A toy car is charged through its tail. This piece frames the hole there and leads the plug to the jack behind it. Datum: floor at the car's middle, tail toward +y (mm).

- Body opening: 12 x 8 with 0.7 corners, centred at x 0, z 23. The wall is 1.3 thick and its curved surface is supplied. The piece is fitted from inside.
- Jack: 5 x 5, on the same centre, mouth at y 40.2. It takes 5 mm of the plug.
- Plug: barrel 2.5 across and 9.5 long, on a grip 5.5 across. It must go fully home.
- The piece must not pull out with the plug.
- Black, unpainted, for 200,000 cars a year.

A small black frame at this volume is an injection moulding in ABS, drawn rearward.

The plug sets its depth. With 5 mm of barrel in the jack, the grip's shoulder stops at y 44.7. The frame's face lies at y 43.5, so 1.2 mm remains and the plug seats fully. The back lies at y 40.4, 0.2 mm clear of the jack.

The body of the frame is 11.8 x 7.8 mm, 0.1 mm a side smaller than the opening. Its window is 9.4 x 5.6 mm, which leaves walls of 1.2 and 1.1 mm and would still pass the plug's 5.5 mm grip.

Behind the body's wall a flange extends 0.8 mm beyond the opening. It carries the glue and holds the frame when the plug is pulled. The outer edges have a 0.15 mm chamfer.

The part in CadQuery (millimetres):

```python
"""Tail bezel."""

import math
import cadquery as cq

FIT = 0.1  # play a side between mouldings
WALL, SPINE_Z, SPINE_HALF, BLEND = 1.3, 8, 22, 0.6
FLANK, FLANK_LEAN, VALLEY_HALF = 28.8, 0.02, 24
BONNET_HALF, BONNET_FULLNESS, CABIN_SPAN = 23, 3, (-50, 70)
WINGS = [  # reach from the spine, fullness (2 is an ellipse), depth of the valley between the wings
    (25.5, 5.5, 0), (27, 6, 0), (30.5, 6.5, 0), (34, 7.5, 0), (38, 8, 2.5), (40.5, 8.5, 5), (40, 8.5, 6.5),
    (34, 8, 7), (27.5, 7, 7), (26.5, 6.5, 6.5), (30, 6, 6.5), (35.5, 6, 6.5), (40, 6, 6), (40.5, 6, 4),
    (37.5, 6, 1.5), (32, 5.5, 0), (27.5, 5, 0), (24.5, 4.5, 0), (21.5, 4, 0)]
BONNET = [(r,) for r in (4, 12.5, 24.5, 34, 40, 42, 40.5, 37.5, 34.5, 33, 33.5, 36.5, 40.5, 41.5, 39, 33, 23, 11, 4)]  # reach of bonnet and boot lid
CABIN = [  # half width, reach, fullness
    (24, 20, 3.5), (24, 25.5, 3.5), (24, 31, 3.5), (24, 36.5, 3.5), (24, 42, 3.5), (23.5, 47, 3), (23, 47.5, 3),
    (23, 46, 3.5), (23, 43, 3.5), (22.5, 40, 3.5), (22.5, 36, 3.5), (22.5, 31, 3.5), (22.5, 25, 3.5)]
GRILLE_FLANGE = 0.8
BEZEL_W, BEZEL_H, BEZEL_Z, BEZEL_FACE, BEZEL_BACK = 12, 8, 23, 43.5, 40.4
PLUG_WAY = (9.4, 5.6)  # the jack for a 2.5 x 0.7 barrel plug lies behind this opening


def faired(rows, span, tilt):
    """The sizes at this tilt, on the smooth curve that the rows steer."""
    u = min(max((tilt - span[0]) / (span[1] - span[0]), 0), 1) * (len(rows) - 1)
    k = min(int(u), len(rows) - 2)
    f = u - k
    rows = [[2 * a - b for a, b in zip(*rows[:2])], *rows, [2 * b - a for a, b in zip(*rows[-2:])]]
    weights = ((1 - f) ** 3, 3 * f ** 3 - 6 * f * f + 4, -3 * f ** 3 + 3 * f * f + 3 * f + 1, f ** 3)
    return [sum(w * v for w, v in zip(weights, column)) / 6 for column in zip(*rows[k:k + 4])]


def skin_point(tilt, angle):
    """A point of the section at this tilt: wings, bonnet or cabin, whichever stands furthest out, blended in the creases."""
    across, out = math.cos(math.radians(angle)), math.sin(math.radians(angle))

    def oval(half, reach, fullness, lean=0):
        return (((abs(across) + lean * out) / half) ** fullness + (out / reach) ** fullness) ** (-1 / fullness)

    reach, fullness, valley = faired(WINGS, (-90, 90), tilt)
    r = oval(FLANK, reach, fullness, FLANK_LEAN)
    r -= valley * (1 - min(abs(r * across) / VALLEY_HALF, 1) ** 2) ** 2
    for other in (oval(BONNET_HALF, *faired(BONNET, (-90, 90), tilt), BONNET_FULLNESS), oval(*faired(CABIN, CABIN_SPAN, tilt))):
        r = (r + other + math.hypot(r - other, BLEND)) / 2
    return cq.Vector(r * across, SPINE_HALF * tilt / 90 + r * out * math.sin(math.radians(tilt)), SPINE_Z + r * out * math.cos(math.radians(tilt)))


HALF_SECTION = [4, 10, 16, 22, 27, 31, *(34 + 1.5 * k for k in range(28)), 76.5, 79, 82, 86]
SECTION = [*HALF_SECTION, 90, *(180 - a for a in reversed(HALF_SECTION))]


def sections():
    """Each section's points with their normals."""
    def normal(t, a):
        return (skin_point(t + 0.6, a) - skin_point(t - 0.6, a)).cross(skin_point(t, a + 0.6) - skin_point(t, a - 0.6)).normalized()
    return [[(skin_point(t, a), normal(t, a)) for a in SECTION] for t in (1.5 * k for k in range(-59, 60))]


def skin(depth):
    """The body as one loft, this deep under the outer surface."""
    rows = [[p - n * depth for p, n in row] for row in sections()]
    for end in (0, -1):
        rows[end] = [cq.Vector(p.x, p.y, SPINE_Z) for p in rows[end]]
    wires = [
        cq.Wire.assembleEdges([cq.Edge.makeSpline(row, parameters=SECTION), cq.Edge.makeLine(row[-1], row[0])])
        for row in rows
    ]
    return cq.Workplane(obj=cq.Solid.makeLoft(wires))


def bezel_slot(grow, start, end=70):
    return (
        cq.Workplane("XZ", origin=(0, start, BEZEL_Z))
        .rect(BEZEL_W + 2 * grow, BEZEL_H + 2 * grow)
        .extrude(start - end)
        .edges("|Y")
        .fillet(0.7 + grow)
    )


flange = bezel_slot(GRILLE_FLANGE, BEZEL_BACK).intersect(skin(WALL + 0.03))
plug_way = (
    cq.Workplane("XZ", origin=(0, BEZEL_BACK, BEZEL_Z))
    .rect(*PLUG_WAY)
    .extrude(BEZEL_BACK - BEZEL_FACE)
    .edges("|Y")
    .fillet(1)
)

result = (
    bezel_slot(-FIT, BEZEL_BACK, BEZEL_FACE)
    .faces(">Y")
    .edges()
    .chamfer(0.15)
    .union(flange)
    .cut(plug_way)
)
```
